Two stop dogs catch a spring-thrown switch rotor. The shaft they pivot on must also cushion the blow.

- It spans two side plates, each 6 mm thick, with 450 mm between their inner faces. The left plate has a 36 mm hole, the right one a 30 mm hole. The shaft is put in from the left.
- The dogs are 15 mm thick, with a 30 mm bore, chamfered 1.5 mm at both ends. Their middle is 118 mm from the right plate's inner face. A loose spacer fills the room between them and that plate.
- An M8 screw with a 40 mm washer holds the shaft at the right plate's outer face.
- The rotor brings up to 28 J. Its axle absorbs about half, and this shaft must take the other 14 J without the force on the dogs passing 10 kN.
- This happens at every throw, in a sealed tank that is never opened.
- Quantity: 160 a year.

To absorb 14 J at 10 kN, the shaft must give 2 x 14 / 10 = 2.8 mm at the dogs. A plain 36 mm shaft would bend only 0.7 mm. I therefore turn a long waist into it, which should give about 2.9 mm; this is to be tested.

The waist tapers from 25 mm near the dogs to 18 mm at the left, as the bending moment falls that way, so more of its length works as a spring. At 10 kN the thick end sees about 790 N·m / 1530 mm³ ≈ 520 MPa. 42CrMo4 hardened and tempered to 34 HRC yields near 900 MPa. Long flares at both ends avoid notches.

The dogs sit on a ground 30 mm journal against a 36 mm collar, with a 1.5 mm fillet at its root. Head and collar are both ground just under 36 mm, so the shaft passes through the left plate. Its right end stands 0.25 mm proud of the other plate, so the screw tightens on the shaft without clamping the plate.

The part in OpenSCAD (millimetres):

```openscad
// Dog shaft. Hardened and tempered. Its long tapered waist is the buffer spring that, with the axle, stops the rotor; the dogs sit on its thick end, against a filleted collar. z = 0 is midway between the side plates, and z runs toward the right one.

$fn = 96;

COARSE = 1.25;  // M8 pitch
TAP_DRILL = 6.8;
RUNNING = 0.04;
CHEEK_X = 225;
CHEEK_T = 6;
PLATE_T = 8;
PLAY = 0.5;
LINK_X = 77.5;
LINK_T = 12;
LEVER_X = LINK_X + LINK_T + PLAY;
INDEX_X = LEVER_X + PLATE_T;
DOG_X = INDEX_X + 1.5;
DOG_SHAFT_D = 36;
DOG_BORE = 30;
DOG_FILLET = 1.5;
DOG_COLLAR = 8;
DOG_WAIST = [18, 25];
DOG_FLARE = 20;
AXLE_END = CHEEK_X + CHEEK_T + 5;
HUB_THREAD = 15;
eps = 0.01;

skin = (DOG_SHAFT_D - RUNNING) / 2;
journal = (DOG_BORE - RUNNING) / 2;
shoulder = DOG_X - PLAY / 2;
end = CHEEK_X + CHEEK_T + PLAY / 2;
start = DOG_COLLAR / 2 - CHEEK_X;
collar = shoulder - DOG_COLLAR;
edge = 1;
thin = DOG_WAIST[0] / 2;
thick = DOG_WAIST[1] / 2;

function xy(p) = [p[0], p[1]];
function unit(v) = v / norm(v);

// Points of the arc of radius r that rounds corner b between a and c.
function arc(a, b, c, r, steps = 16) =
    let (
        u = unit(a - b),
        v = unit(c - b),
        half = acos(u * v) / 2,
        centre = b + unit(u + v) * r / sin(half),
        from = b + u * r / tan(half) - centre,
        to = b + v * r / tan(half) - centre,
        first = atan2(from[1], from[0]),
        sweep = (atan2(to[1], to[0]) - first + 540) % 360 - 180
    )
    [for (i = [0 : steps])
        let (t = first + sweep * i / steps)
        centre + r * [cos(t), sin(t)]];

// An outline through corners [u, v] or [u, v, radius].
function outline(points) =
    let (n = len(points))
    [for (i = [0 : n - 1])
        let (p = points[i])
        each len(p) > 2
            ? arc(xy(points[(i + n - 1) % n]), xy(p), xy(points[(i + 1) % n]), p[2])
            : [p]];

// A body of revolution about z through [radius, z] or [radius, z, corner radius].
module turned(profile) {
    rotate_extrude()
        polygon(outline(profile));
}

// A blind thread and the drilled hole under it, down from z = 0.
module tapped_hole(d, deep) {
    translate([0, 0, -deep])
        cylinder(d = d, h = deep + eps);
    translate([0, 0, -deep - 3 * COARSE])
        cylinder(d = TAP_DRILL, h = deep + 3 * COARSE + eps);
}

difference() {
    turned([
        [0, -AXLE_END],
        [skin - edge, -AXLE_END],
        [skin, edge - AXLE_END],
        // waist
        [skin, start],
        [thin, start + DOG_FLARE, DOG_FLARE],
        [thick, collar - DOG_FLARE, 2 * DOG_FLARE],
        [skin, collar],
        // journal
        [skin, shoulder],
        [journal, shoulder, DOG_FILLET],
        [journal, end - edge],
        [journal - edge, end],
        [0, end]
    ]);
    translate([0, 0, end])
        tapped_hole(8, HUB_THREAD);
}
```
